The shaft of a 24 V brushed motor has to carry its core, commutator and pinion. Positions are in mm from the pinion end.

- 0 to 5: pinion, 3 bore, pressed on.
- 5.7 to 11.7 and 62.7 to 68.7: plain bronze bushes, 4 bore. Nothing may stand out behind the second.
- 12.2 to 61.9: sheets and plastic insulators, 4 bore, and commutator, 4.015 bore, all held by the shaft without keys.
- Loose thrust washers, 4.05 bore and 0.5 thick, lie between these and the bushes. They leave 0.3 of end play; the places given are with the shaft fully forward.

Top speed is 6,200 rpm. Stalled, the motor gives 0.29 N m, and the gear then pushes sideways with 88 N at 2.4 from the end. Make it suitable for 10,000 a year.

One wire size with a single step at the end suits cold forming: the pinion's seat is extruded, and almost nothing is cut away. C45 can then be hardened for the bushes, and the whole is ground.

Three diameters share the work. The journals are 3.97 mm, for 0.03 mm of running play. From 12.7 to 61.4 the shaft is knurled and ground to 4.03 over the crests, so it grips the sheets and insulators without keys. The knurl stops 0.5 mm inside the pressed pieces at both ends, so the washers stay on smooth shaft. The pinion's seat is 3.015 mm, also knurled, and ends at a shoulder.

Stalled, the 3 mm seat sees 290 / 5.3 = 55 MPa in torsion. At its shoulder, 2.6 mm from the load, bending adds 88 × 2.6 / 2.65 = 86 MPa, and the two together make √(86² + 3 × 55²) = 128 MPa. At the middle of the front bush, 6.3 mm from the load, bending gives 88 × 6.3 / 6.14 = 90 MPa. All are low for hardened C45. The shaft is 68.2 mm long, and ends 0.5 mm inside the rear bush while it lies fully forward. When it slides back through its end play, 0.2 mm of that is left. A shaft of 68.7 mm, flush with the bush, would then stand 0.3 mm out behind it, where nothing may.

CAD program (build123d, mm):

```python
"""Armature shaft. z = 0 lies 23.8 mm in front of the pinion end, and z rises toward the rear bush. The pinion's seat and the long middle are knurled, and ground over the crests."""

from build123d import *

PINION_AT, PINION_W, PINION_BORE, PINION_PRESS = 23.8, 5, 3, 0.015
GEARHEAD_L = 33.5
LEAD_IN = 0.3
TUBE_L = 46
BELL_L = 12
BELL_AT = GEARHEAD_L + TUBE_L
REAR_AT = BELL_AT + BELL_L
NOTCH_L = 8
REAR_HUB_H = 1
BUSH_FLANGE_T = 2
BUSH_SEAT_H = NOTCH_L + REAR_HUB_H
SHAFT_D, RUNNING_PLAY, PRESS = 4, 0.03, 0.03
SHIM_T = 0.5
ARMATURE_PLAY = 0.3
SHAFT_INSET = 0.5  # keeps the shaft's end inside the rear bush through the end play
INSULATOR_AT = GEARHEAD_L + BUSH_FLANGE_T + SHIM_T
REAR_SHIM_AT = BELL_AT + BUSH_SEAT_H - BUSH_FLANGE_T - ARMATURE_PLAY - SHIM_T
KNURL_AT, KNURL_END_AT, SHAFT_END_AT = INSULATOR_AT + 0.5, REAR_SHIM_AT - 0.5, REAR_AT + REAR_HUB_H - SHAFT_INSET


def section(points, rounds=None):
    """Half of a round piece's section from (radius, z) corners; rounds gives a radius for a corner's number."""
    with BuildSketch(Plane.XZ) as half:
        Polygon(*points, align=None)
        for corner, radius in (rounds or {}).items():
            fillet(half.vertices().sort_by_distance((*points[corner], 0))[0], radius)
    return half.sketch


seat, journal, knurl = (PINION_BORE + PINION_PRESS) / 2, (SHAFT_D - RUNNING_PLAY) / 2, (SHAFT_D + PRESS) / 2
shoulder, edge = PINION_AT + PINION_W, LEAD_IN
with BuildPart() as shaft:
    revolve(section([(0, PINION_AT), (seat - edge, PINION_AT), (seat, PINION_AT + edge), (seat, shoulder), (journal - edge, shoulder),
                     (journal, shoulder + edge), (journal, KNURL_AT), (knurl, KNURL_AT), (knurl, KNURL_END_AT), (journal, KNURL_END_AT),
                     (journal, SHAFT_END_AT - edge), (journal - edge, SHAFT_END_AT), (0, SHAFT_END_AT)]), Axis.Z)

result = shaft.part
```
